Our drone's battery tray and landing frame each lock onto a plug. You have the half on the tray or frame. Zero is its plate, z toward the plug.

- Plate: four M3 screws from behind, on a 38 mm circle at 45°.
- Plug: 29.94 mm across, seating at z = 12.5; a 16 mm stud goes on to z = 2. Its 46 mm flange stays above 36.5. A 4 mm key pin juts out to y = 18.8 at z = 29.5; it sets the heading.
- Bought cam lever on an M4 × 30 bolt, 1 mm throw: it must grip the plug without play.
- Catch, lying on the plate: 21 mm wide, 9.5 high, from x = −10 to 14, then an 11 mm button to x = 28. It slides 2.9 mm toward −x against a 5 mm spring that ends at x = −21.

Worst pull is 178 N, when the loaded aircraft is lifted by its handle. Two per aircraft, 400 a year.

The plug must slide in freely and then sit without play, so the upper part is a collar that closes. I mill it from 6061 plate; 400 a year doesn't call for a casting.

The body is 48 mm across and 21 mm high. Above it a 38 mm collar reaches z = 32, under the plug's flange. The 30 mm bore leaves 0.06 mm of play for the cam to take up. A 2 mm slit parts the collar at −y, and a flat saw cut behind y = −4 frees both jaws from the body, so that they can bend. The cam's bolt crosses two ears at y = −24.

A notch 4.1 mm wide and 5 mm deep takes the key pin.

The catch's pocket is open toward the plate, which closes it. It has 0.2 mm of play in width and height, and 2.8 mm of metal remain between it and the plug's seat. Two blind pockets beside it save weight. The plate screws have 6.4 mm of thread.

The model, in FreeCAD:

```python
"""Release socket."""

import math
import FreeCAD as App
import Part
from FreeCAD import Vector

M3 = 3
M3_CORE = 2.5
M4_CLEAR = 4.5
TAP_RUNOUT = 2
ROUTED_R = 2.2  # inside corners of the catch's pocket
LEAD_IN = 0.3
BLOCK_R = 3.2
RELEASE_H = 42
RELEASE_SCREWS = [(19 * math.cos(math.radians(a)), 19 * math.sin(math.radians(a))) for a in (45, 135, 225, 315)]
PLUG_D = 30
PLUG_H = 29.5
STUD_D = 16
SOCKET_D, SOCKET_BODY, SOCKET_H, COLLAR_D, COLLAR_FROM, COLLAR_CUT = 48, 21, 32, 38, 22.5, -4
SOCKET_THREAD = 6.4
SOCKET_SLIT = 2
SOCKET_POCKET = (16.5, 19, 8.5, 10)  # one on each side of the catch lightens the body: y, length, width, depth
KEY_PIN = (4, 8)
KEY_NOTCH = (KEY_PIN[0] + 0.1, 5)
EAR_HALF = 8
EAR_END = -29
CAM_Y = -24
CAM_Z = 27.25
CATCH_W = 21
CATCH_H = 9.5
CATCH_TRAVEL = 2.9
CATCH_PLAY = 0.2
CATCH_BACK, CATCH_SHOULDER, BUTTON_W, BUTTON_END = -10, 14, 11, 28
SPRING_D = 5
SPRING_SEAT = -21
SPRING_Z = 3

UP, DOWN = Vector(0, 0, 1), Vector(0, 0, -1)


def outline(points, radius=0):
    """A polygon with round corners; a third number is that corner's own radius."""
    corners, path = [Vector(p[0], p[1], 0) for p in points], []
    for k, (p, here) in enumerate(zip(points, corners)):
        r = p[2] if len(p) > 2 else radius
        if not r:
            path.append([here])
            continue
        back, ahead = [(corners[(k + step) % len(points)] - here).normalize() for step in (-1, 1)]
        half = back.getAngle(ahead) / 2
        middle = (back + ahead).normalize()
        path.append([here + back * (r / math.tan(half)), here + middle * (r / math.sin(half) - r), here + ahead * (r / math.tan(half))])
    edges = []
    for corner, following in zip(path, path[1:] + path[:1]):
        if len(corner) > 1:
            edges.append(Part.Arc(*corner).toShape())
        if (following[0] - corner[-1]).Length > 1e-6:
            edges.append(Part.LineSegment(corner[-1], following[0]).toShape())
    return Part.Face(Part.Wire(edges))


def slot(y, length, width):
    """A slot along x, centred at y."""
    r, end = width / 2, (length - width) / 2
    return Part.Face(Part.Wire([
        Part.LineSegment(Vector(-end, y - r, 0), Vector(end, y - r, 0)).toShape(),
        Part.Arc(Vector(end, y - r, 0), Vector(end + r, y, 0), Vector(end, y + r, 0)).toShape(),
        Part.LineSegment(Vector(end, y + r, 0), Vector(-end, y + r, 0)).toShape(),
        Part.Arc(Vector(-end, y + r, 0), Vector(-end - r, y, 0), Vector(-end, y - r, 0)).toShape(),
    ]))


def holes(piece, points, d, depth, direction):
    """Holes from their mouths down into the piece."""
    for p in points:
        piece = piece.cut(Part.makeCylinder(d / 2, depth, Vector(*p), direction))
    return piece


def tapped(piece, points, thread, direction):
    piece = holes(piece, points, M3, thread, direction)
    return holes(piece, points, M3_CORE, thread + TAP_RUNOUT, direction)


def bore(piece, at, d, depth):
    """A hole with a lead-in at its mouth."""
    piece = holes(piece, [at], d, depth, DOWN)
    return piece.cut(Part.makeCone(d / 2, d / 2 + LEAD_IN, LEAD_IN, Vector(*at) - Vector(0, 0, LEAD_IN)))


def release_socket_blank():
    wide, narrow, back = (CATCH_W + CATCH_PLAY) / 2, (BUTTON_W + CATCH_PLAY) / 2, CATCH_BACK - CATCH_TRAVEL
    collar_h = SOCKET_H - SOCKET_BODY
    collar = Part.makeCylinder(COLLAR_D / 2, collar_h, Vector(0, 0, SOCKET_BODY))
    ears = Part.makeBox(2 * EAR_HALF, -EAR_END, collar_h, Vector(-EAR_HALF, EAR_END, SOCKET_BODY))
    collar = collar.fuse(ears).removeSplitter()
    corners = [e for e in collar.Edges
               if e.BoundBox.ZLength > collar_h / 2 and -COLLAR_D / 2 < e.CenterOfMass.y < -1]
    collar = collar.makeFillet(BLOCK_R, corners)
    socket = Part.makeCylinder(SOCKET_D / 2, SOCKET_BODY).fuse(collar).removeSplitter()

    socket = bore(socket, (0, 0, SOCKET_H), PLUG_D, SOCKET_H - RELEASE_H + PLUG_H)
    socket = holes(socket, [(0, 0, SOCKET_H)], STUD_D + 2 * CATCH_PLAY, SOCKET_H, DOWN)

    catch = outline([(back, -wide, ROUTED_R), (CATCH_SHOULDER, -wide, ROUTED_R), (CATCH_SHOULDER, -narrow, 1.8), (BUTTON_END, -narrow), (BUTTON_END, narrow), (CATCH_SHOULDER, narrow, 1.8), (CATCH_SHOULDER, wide, ROUTED_R), (back, wide, ROUTED_R)])
    socket = socket.cut(catch.extrude(Vector(0, 0, CATCH_H + CATCH_PLAY)))

    half = (SPRING_D + 1) / 2
    spring = outline([(SPRING_SEAT, -half), (0, -half), (0, half), (SPRING_SEAT, half)], 1.5)
    socket = socket.cut(spring.extrude(Vector(0, 0, 2 * SPRING_Z)))

    for y in (-SOCKET_POCKET[0], SOCKET_POCKET[0]):
        socket = socket.cut(slot(y, *SOCKET_POCKET[1:3]).extrude(Vector(0, 0, SOCKET_POCKET[3])))

    socket = holes(socket, [(EAR_HALF, CAM_Y, CAM_Z)], M4_CLEAR, 2 * EAR_HALF, Vector(-1, 0, 0))
    socket = socket.cut(Part.makeBox(KEY_NOTCH[0], COLLAR_D, KEY_NOTCH[1], Vector(-KEY_NOTCH[0] / 2, 0, SOCKET_H - KEY_NOTCH[1])))
    return tapped(socket, [(x, y, 0) for x, y in RELEASE_SCREWS], SOCKET_THREAD, UP)


socket = release_socket_blank()
# frees the collar's two jaws from the body
socket = socket.cut(Part.makeBox(SOCKET_D, SOCKET_D, COLLAR_FROM - SOCKET_BODY, Vector(-SOCKET_D / 2, COLLAR_CUT - SOCKET_D, SOCKET_BODY)))
socket = socket.cut(Part.makeBox(SOCKET_SLIT, SOCKET_D + 10, SOCKET_H, Vector(-SOCKET_SLIT / 2, -SOCKET_D - 10, COLLAR_FROM)))

result = socket.removeSplitter()
Part.show(result)
```
